The flask tray of our shaker slides out to the front, level and loaded. It needs a table to slide on and lock to, 400 a year.

Zero is the middle of the platform; x runs right, y back. Below lies a carrier, 360 mm square, with M4 threads at (±75, ±160) and (±160, ±75). It has four triangular wash openings, which must stay open: one has its corners at (36, 0) and (144, ±108), the others follow at 90°. Five crank pins end 0.8 mm under the table, at the centre and at (±150, ±150).

The tray is flat and 420 mm square. Two 5 mm studs hang from it at (±185, -188), with hand nuts that press 90° cones up from below, 11 mm across at the table's underside. Fingers must get under the tray's front edge. A stop behind the tray needs M4 threads at (-120, 217) and (-20, 217) and reaches back to y = 225.

Tray and flasks weigh up to 12.5 kg. At 550 rpm every kilogram of platform costs 41.5 N. Spills and detergent occur.

A flat 4 mm aluminium sheet, laser cut and anodised black, does all of this without a bend. It is 420 mm wide like the tray and 436 mm deep, since the stop needs 16 mm behind it.

The studs enter two forks from the front. These are 24.5 mm wide at the edge and narrow to 6 mm, so the tray finds its place by itself. A 90° countersink under each fork, 11 mm across, takes the nut's cone and centres the tray.

Eight M4 screws are sunk below the top face, so the tray slides over them. A notch 80 mm wide and 34 mm deep lets fingers under its edge. The laser leaves the sheet's edges sharp, and they can cut a hand there, at the forks or in the wash openings. So the edges of outline, forks, notch and openings are broken by 0.3 mm on both faces before anodising.

The wash openings repeat the carrier's. They also save 0.49 kg, or 20 N at top speed. Over the crank pins the sheet stays closed.

When the tray is about to tip, its 123 N rest on the front edge, 30 mm beyond the carrier. At the carrier's edge 340 mm of width are left beside the notch, so that is 6 × 123 × 30 / (340 × 4²) = 4 MPa.

CAD program (CadQuery, mm):

```python
"""Table."""

from math import radians, tan
import cadquery as cq

EDGE_BREAK = 0.3  # on cut edges that a hand meets
SINKS = {4: (4.5, 9.2), 5: (5.5, 11.4), 6: (6.6, 15.6)}  # hole and countersink for ISO 10642; M6 lies 1 deeper
TABLE_T = 4
TABLE_Y = (-210, 226)
NOTCH = (80, 34)  # lets a finger under the tray
TABLE_BOLTS = [p for a in (-75, 75) for b in (-160, 160) for p in ((a, b), (b, a))]
TRAY = 420
TRAY_STUDS = [(x, -188) for x in (-185, 185)]
FORK_W = 6
FORK_SINK = 11
FORK_LEAD = 30
STOP_PLAY = 0.3
STOP_AT = (-70, TRAY / 2 + STOP_PLAY)
STOP_BOLTS = [(-50, 7), (50, 7)]


def windows():
    """Four openings in carrier and table, through which the drip tray is rinsed and wiped."""
    window = (
        cq.Workplane("XY")
        .polyline([(36, 0), (144, -108), (144, 108)])
        .close()
        .extrude(TABLE_T)
        .edges("|Z")
        .fillet(10)
    )
    return [window.rotate((0, 0, 0), (0, 0, 1), angle) for angle in (0, 90, 180, 270)]


def stop_bolts():
    return [(STOP_AT[0] + x, STOP_AT[1] + y) for x, y in STOP_BOLTS]


def fork():
    """Slot for a tray stud, open to the front."""
    throat, mouth = -FORK_SINK / 2 - 0.5, TABLE_Y[0] - TRAY_STUDS[0][1]
    narrow, wide = FORK_W / 2, FORK_W / 2 + (throat - mouth) * tan(radians(FORK_LEAD))
    return (
        cq.Workplane("XY")
        .polyline([(-narrow, 0), (-narrow, throat), (-wide, mouth), (wide, mouth), (narrow, throat), (narrow, 0)])
        .threePointArc((0, narrow), (-narrow, 0))
        .close()
        .extrude(TABLE_T)
    )


def seat():
    """Sink under a fork for the hand nut's 90 degree cone."""
    return (
        cq.Workplane("XZ")
        .polyline([(0, 0), (FORK_SINK / 2, 0), (0, FORK_SINK / 2)])
        .close()
        .revolve(360, (0, 0), (0, 1))
    )


def table_blank():
    blank = (
        cq.Workplane("XY", origin=(0, sum(TABLE_Y) / 2, 0))
        .rect(TRAY, TABLE_Y[1] - TABLE_Y[0])
        .extrude(TABLE_T)
        .edges("|Z")
        .fillet(6)
    )
    notch = (
        cq.Workplane("XY", origin=(0, TABLE_Y[0], 0))
        .rect(NOTCH[0], 2 * NOTCH[1])
        .extrude(TABLE_T)
        .edges("|Z")
        .fillet(10)
    )
    blank = blank.cut(notch)
    for window in windows():
        blank = blank.cut(window)
    for x, y in TRAY_STUDS:
        blank = blank.cut(fork().translate((x, y, 0)))
    blank = blank.faces("|Z").edges().chamfer(EDGE_BREAK)
    for x, y in TRAY_STUDS:  # after the chamfer, which would widen the seats
        blank = blank.cut(seat().translate((x, y, 0)))
    return blank


result = (
    table_blank()
    .faces(">Z")
    .workplane(origin=(0, 0, TABLE_T))
    .pushPoints(stop_bolts())
    .hole(4)
    .faces(">Z")
    .workplane(origin=(0, 0, TABLE_T))
    .pushPoints(TABLE_BOLTS)
    .cskHole(*SINKS[4], 90)
)
```
